Wanted: a nut that is also the landing leg of a 62 g quadcopter, tightened by children's fingers. Heights are from the floor, on the motor's axis, in mm.

1. It screws on a sleeve with an 11 x 1.5 outside thread, 0.6 deep, whose end is at 5.2. Four slots, 1.8 wide and open at that end, split the sleeve into jaws round the motor's 8 mm can, and let air and leads through.
2. It seats against a plate's underside at 12.6.
3. A rubber ring, 11 inside and 1 thick, lies round the sleeve under that plate. It is to be squeezed by a fifth and must stay with the nut when that is taken off.
4. The motor's flat tail is at 8.4. When a propeller is pressed on from above, about 35 N push the motor down, and it must not slip far.
5. Two 0.6 mm leads leave the tail 2.3 off the axis and bend outward 2 mm below it.
6. The motor may reach 62 °C and needs air from below.
7. 1,200 a year.

Fingers need flats, so the body is a hexagon 13 across. It tapers to a 6.4 mm tip and widens at the top to a 15 mm flange that seats on the plate. The flange stands on a 45° cone, so the foot prints upright on its tip without support, in 0.12 mm layers for the thread. PETG stands the motor's heat.

A groove 0.8 deep in the top face squeezes the 1 mm ring by a fifth. It has three flats, 12.9 across, which pinch the ring's 13 mm outside and keep it in the foot.

Inside, a 3 mm post rises to 7.9, half a millimetre below the motor. It takes the push when a propeller goes on, yet never lifts the motor in use, and it is slim enough to pass between the leads. Four vents of 2.6 x 1.6 near the floor, and a 1.2 mm hole through the post, let air in.

CAD program (FreeCAD, mm):

```python
"""Foot."""

import math

import FreeCAD as App
import Part
from FreeCAD import Vector

TOP_T, MIDDLE_T, BOTTOM_T, PLATE_GAP = 1.2, 1.4, 1.4, 4
BOSS_D = 14
LEAD_IN = 0.3  # chamfer at every mouth
FOOT_H = 12.6
BOTTOM_Z = FOOT_H
MIDDLE_Z = BOTTOM_Z + BOTTOM_T + PLATE_GAP
TOP_Z = MIDDLE_Z + MIDDLE_T
DECK_Z = TOP_Z + TOP_T
MOTOR_L = 16
HEAD_H = 5.4
LIP_T = 1.6
THREAD_D, THREAD_PITCH, THREAD_DEPTH, THREAD_PLAY, THREAD_OVER = 11, 1.5, 0.6, 0.2, 0.05
THREAD_START, THREAD_TURNS = 3.6, 7  # above the floor; 6.6 mm engage, and the sleeve would part before they strip
FOOT_AF, FOOT_HEX_Z, FOOT_KNEE_Z, FOOT_TIP_D = 13, 7, 3.6, 6.4  # flats for the fingers: it is tightened without a tool
FLANGE_D, FLANGE_H = 15, 1.2
GROOVE_D = 13.5
GROOVE_H = 0.8
GROOVE_NIP = 12.9
FOOT_BORE_L, FOOT_FLOOR, FOOT_FLOOR_D, VENT_W, VENT_H = 9.2, 1.6, 6.4, 2.6, 1.6
POST_D, POST_BORE, POST_GAP = 3, 1.2, 0.5  # backs the motor while its propeller is pressed on
THREAD_FLAT = THREAD_PITCH / 2 - THREAD_DEPTH
MOTOR_Z = DECK_Z + HEAD_H - LIP_T
Z_AXIS = Vector(0, 0, 1)


def profile(points):
    """A closed wire through (x, z) points in the XZ plane."""
    corners = [Vector(x, 0, z) for x, z in points]
    return Part.makePolygon(corners + corners[:1])


def turned(points):
    """A solid of revolution about the Z axis."""
    return Part.Face(profile(points)).revolve(Vector(0, 0, 0), Z_AXIS, 360)


def prism(sides, across, z, height):
    """A regular prism whose flats touch the circle of the diameter across, with a corner on +x."""
    radius = across / 2 / math.cos(math.pi / sides)
    angles = [2 * math.pi * i / sides for i in range(sides)]
    corners = [Vector(radius * math.cos(a), radius * math.sin(a), z) for a in angles]
    return Part.Face(Part.makePolygon(corners + corners[:1])).extrude(Vector(0, 0, height))


def three_flats(d, across, z, height):
    """A hole of the diameter d, with three flats that touch the smaller circle."""
    return Part.makeCylinder(d / 2, height, Vector(0, 0, z)).common(prism(3, across, z, height))


def thread_turn(inner, outer, flat_at_inner):
    """One right-handed turn of the thread's section, with flanks at 45 degrees; its flat lies at the inner or the outer radius."""
    wide = THREAD_FLAT + 2 * (outer - inner)
    at_inner, at_outer = (THREAD_FLAT, wide) if flat_at_inner else (wide, THREAD_FLAT)
    helix = Part.makeHelix(THREAD_PITCH, THREAD_PITCH, inner)
    section = profile([(inner, -at_inner / 2), (outer, -at_outer / 2), (outer, at_outer / 2), (inner, at_inner / 2)])
    return Part.Wire(helix).makePipeShell([section], True, True)


core = THREAD_D / 2 - THREAD_DEPTH + THREAD_PLAY
groove = thread_turn(core - THREAD_OVER, THREAD_D / 2 + THREAD_PLAY, False)
seat_z = FOOT_H - GROOVE_H
seat, flare = three_flats(GROOVE_D, GROOVE_NIP, seat_z, GROOVE_H), FLANGE_D - FOOT_AF

foot = turned([(0, 0), (FOOT_TIP_D / 2, 0), (FOOT_AF / 2 - THREAD_OVER, FOOT_KNEE_Z),
               (FOOT_AF / 2 - THREAD_OVER, FOOT_HEX_Z - flare), (FLANGE_D / 2, FOOT_HEX_Z),
               (FLANGE_D / 2, FOOT_H), (0, FOOT_H)])

# the flange, over a cone that needs no support; the cone runs on past the flange's rim and top
cone_h = FLANGE_D / 2 + 2 * FLANGE_H
flange_cone = Part.makeCone(0, cone_h, cone_h, Vector(0, 0, FOOT_H - FLANGE_H - FLANGE_D / 2))
foot = foot.common(prism(6, FOOT_AF, 0, FOOT_H).fuse(flange_cone))

# the thread's core with its lead-in, and room below the sleeve's end
foot = foot.cut(turned([(0, FOOT_FLOOR), (FOOT_FLOOR_D / 2, FOOT_FLOOR), (core, FOOT_H - FOOT_BORE_L),
                        (core, seat_z - LEAD_IN), (core + LEAD_IN, seat_z),
                        (core + LEAD_IN, FOOT_H), (0, FOOT_H)]))

# the lock ring's seat: three flats keep the ring in it
foot = foot.cut(seat)

# vents
vent = Part.makeBox(BOSS_D, VENT_W, VENT_H, Vector(-BOSS_D / 2, -VENT_W / 2, FOOT_FLOOR))
for angle in (0, 90):
    foot = foot.cut(vent.rotated(Vector(0, 0, 0), Z_AXIS, angle))

post = Part.makeCylinder(POST_D / 2, MOTOR_Z - MOTOR_L - POST_GAP - FOOT_FLOOR, Vector(0, 0, FOOT_FLOOR))
foot = foot.fuse(post).removeSplitter()
foot = foot.cut(Part.makeCylinder(POST_BORE / 2, FOOT_H + 2, Vector(0, 0, -1)))

for k in range(THREAD_TURNS):  # drawn tight, the flanks wedge the sleeve's jaws on the can
    foot = foot.cut(groove.translated(Vector(0, 0, THREAD_START + (k + 0.5) * THREAD_PITCH - THREAD_PLAY)))

result = foot
Part.show(result)
```
